Design the silver panel with two exhausts that dresses the stern of a toy car. It is ornament only, but children will pick at it: it must stay on under a 90 N pull.

Datum: an upright plane at the stern wall's outer face, the car's centre plane, and heights from the floor.
- The wall is ABS, 1.2 mm thick and open to tools from inside. With 0.55° of draft it leans in from the datum toward its foot, by 0.04 mm at its top and 0.12 mm at the holes. The wall has two 2.6 mm holes, 21 mm each side of centre, at height 26.4.
- Raised ribs leave 47.6 mm between them, and a ledge lies at height 17.1. The wall ends at 35.4.
- A separate red knob sits on the centre line at height 27.4. Its 3 mm stud is melted over behind the panel, 1.2 mm from the knob's seat, into a head 4.2 mm wide and 0.7 thick. That head must not touch the wall.

The panel may stand out 8 mm. Indoor use; 200,000 a year.

I mould it in ABS and spray it silver. It parts at its flat back, so the relief draws straight out.

Two 2.5 mm studs go through the wall and are melted over inside into 3.7 mm heads. Under a central pull of 90 N their 9.8 mm² carries 9 MPa. A pull on one exhaust, 14 mm off centre, puts 75 N on the nearer stud: 15 MPa in its 4.9 mm², and 14 MPa of shear where the head joins it. ABS stands about 40 MPa in tension and over 20 MPa in shear, so the studs hold. This needs no screws and leaves the face clean.

The panel between them doesn't hold as drawn. The studs are 42 mm apart, and a central pull of 90 N bends it by 45 N × 15.3 mm = 690 N·mm just beside the knob's seat. There it is a 1.3 mm sheet with two low rails, and its section modulus is about 5.8 mm³: that makes 120 MPa, three times what ABS stands. It would fold outward and drag at its studs. The frame must become 6 mm deep, with 1° of draft on its inner sides. At the knob's hole, where the bending peaks at 860 N·mm, the modulus is then about 29 mm³ and the stress 30 MPa, and the panel still keeps within its 8 mm.

The frame is 47.2 mm wide, 0.2 mm clear of each rib, and 2.4 thick. Its field is sunk to 1.3 mm, which saves plastic and gives the frame an edge. The exhausts stand out 5.9 mm. Solid, they would be lumps 12 mm wide and 5.9 mm thick that sink as they cool, so they are hollow from behind with walls of about 1.5 mm. A ring of small pins and a 2.2 mm hole give each mouth some depth.

The knob's seat is raised to 2.0 mm. A pocket 0.8 deep behind it leaves the 1.2 mm that the stud wants and takes its 0.7 mm head clear of the wall.

The model, in FreeCAD:

```python
"""Exhaust panel. The datum at the stern wall lies at y = 125, and the relief points to +y; x runs from the car's centre plane, z up from the floor.

It is drawn as fitted, with its studs melted over. For the mould, set staked to False.
"""

import math
import FreeCAD as App
import Part
from FreeCAD import Vector

SKIN = 1.2
DRAFT = 1.0
STUD_PLAY, STAKE_T = 0.1, 0.7  # a stud in its hole, and the head that is melted on it
PEG_D = 2.5


def polar(centre, radius, angle):
    return centre[0] + radius * math.cos(math.radians(angle)), centre[1] + radius * math.sin(math.radians(angle))


def front(u, v, h):
    return Vector(u, h, v)


def both_sides(half):
    """A symmetric outline from its half at u >= 0."""
    return half + [(-u, v) for u, v in reversed(half) if u]


def oblong(u0, u1, v0, v1):
    return [(u0, v0), (u1, v0), (u1, v1), (u0, v1)]


def polygon(centre, radius, sides, start=0):
    return [polar(centre, radius, start + 360 * k / sides) for k in range(sides)]


def level(outline, h, inset=0.0):
    """The corners of an outline at height h, moved inward by inset."""
    flat = [Vector(u, v, 0) for u, v in outline]
    sides = list(zip(flat, flat[1:] + flat[:1]))
    up = Vector(0, 0, math.copysign(1, sum(a.cross(b).z for a, b in sides)))
    normals = [up.cross(b - a).normalize() for a, b in sides]
    corners = []
    for k, p in enumerate(flat):
        m, n = normals[k - 1], normals[k]
        q = p + (m + n) * (inset / (1 + m.dot(n)))
        corners.append(front(q.x, q.y, h))
    return corners


def flat_face(points):
    return Part.Face(Part.makePolygon(points + points[:1]))


def lofted(*levels):
    """A solid with flat sides through levels."""
    faces = [flat_face(levels[0]), flat_face(levels[-1])]
    for low, high in zip(levels, levels[1:]):
        for k in range(len(low)):
            faces.append(flat_face([low[k - 1], low[k], high[k], high[k - 1]]))
    return Part.makeSolid(Part.makeShell(faces))


def pad(outline, h0, h1, draft=DRAFT, bevel=0.0):
    """An outline drawn from h0 to h1, narrowing by the draft, with a bevel at h1."""
    knee = h1 - math.copysign(bevel, h1 - h0)
    lean = abs(knee - h0) * math.tan(math.radians(draft))
    levels = [level(outline, h0), level(outline, knee, lean)]
    if bevel:
        levels.append(level(outline, h1, lean + bevel))
    return lofted(*levels)


def turning(at, profile):
    """A round feature at (u, v) from its (diameter, h) steps."""
    corners = [(0, profile[0][1]), *profile, (0, profile[-1][1])]
    face = flat_face([front(at[0] + d / 2, at[1], h) for d, h in corners])
    return face.revolve(front(*at, 0), Vector(0, 1, 0), 360)


def post(at, d, h0, h1, draft=DRAFT, bevel=0.0):
    """A round boss, peg or hole of diameter d at h0, narrowing by the draft toward h1."""
    knee = h1 - math.copysign(bevel, h1 - h0)
    tip = d - 2 * abs(knee - h0) * math.tan(math.radians(draft))
    return turning(at, [(d, h0), (tip, knee), *([(tip - 2 * bevel, h1)] if bevel else [])])


def rod(at, d, h0, h1, bevel=0.0):
    return post(at, d, h0, h1, 0, bevel)


def paired(*solids):
    """Features of the left side, and their mirror images."""
    return [*solids, *(s.mirror(Vector(0, 0, 0), Vector(1, 0, 0)) for s in solids)]


EXHAUST_Y, EXHAUST_Z, EXHAUST_X, EXHAUST_PEG_X, KNOB_PEG_D = 125, 26.4, 14, 21, 3.0


def stud(at, d, root, seat, staked):
    """A stud from root through the other piece to seat: with its melted head, or as moulded, with that head's plastic in its length."""
    head, way = d + 1.2, math.copysign(1, seat - root)
    if staked:
        return turning(at, [(d, root), (d, seat), (head, seat), (head, seat + way * STAKE_T)])
    return rod(at, d, root, seat + way * STAKE_T * (head / d) ** 2, 0.2)


staked = True

frame = both_sides([(21.6, 17.2), (23.6, 19), (23.6, 34.3)])
field = both_sides([(20.6, 18.6), (22.2, 20), (22.2, 31), (17.6, 33.4), (10, 33.4), (8.4, 32)])
y, cone = EXHAUST_Y, (EXHAUST_X, EXHAUST_Z)
knob = (0, EXHAUST_Z + 1)

part = pad(frame, y, y + 2.4, bevel=0.4)
part = part.cut(pad(field, y + 3, y + 1.3, draft=10))
part = part.fuse([
    *paired(
        pad(polygon(cone, 7.9, 6), y + 1, y + 2.6, bevel=0.7),
        turning(cone, [(12.4, y + 1), (12, y + 4.2), (10, y + 5.9)]),
        stud((EXHAUST_PEG_X, EXHAUST_Z), PEG_D, y + 1, y - SKIN - 0.15, staked),
    ),
    pad(polygon(knob, 5.8, 8, 22.5), y + 1, y + 2, bevel=0.4),
    pad(oblong(-0.5, 0.5, 18, 23), y + 1, y + 1.8),
]).removeSplitter()
part = part.cut([
    *paired(
        turning(cone, [(9.4, y - 1), (9, y + 3), (7.6, y + 3.6)]),
        post(cone, 8, y + 6.2, y + 4.9, draft=8),
    ),
    rod(knob, KNOB_PEG_D + STUD_PLAY, y - 1, y + 3),
    post(knob, KNOB_PEG_D + 2.2, y - 1, y + 0.8),
])
part = part.fuse(paired(
    post(cone, 4.6, y + 4.6, y + 5.9, draft=8),
    *[post(polar(cone, 3.4, 60 * k + 30), 1.2, y + 4.6, y + 5.6) for k in range(6)],
)).removeSplitter()
part = part.cut(paired(rod(cone, 2.2, y, y + 7)))

result = part.removeSplitter()
Part.show(result)
```
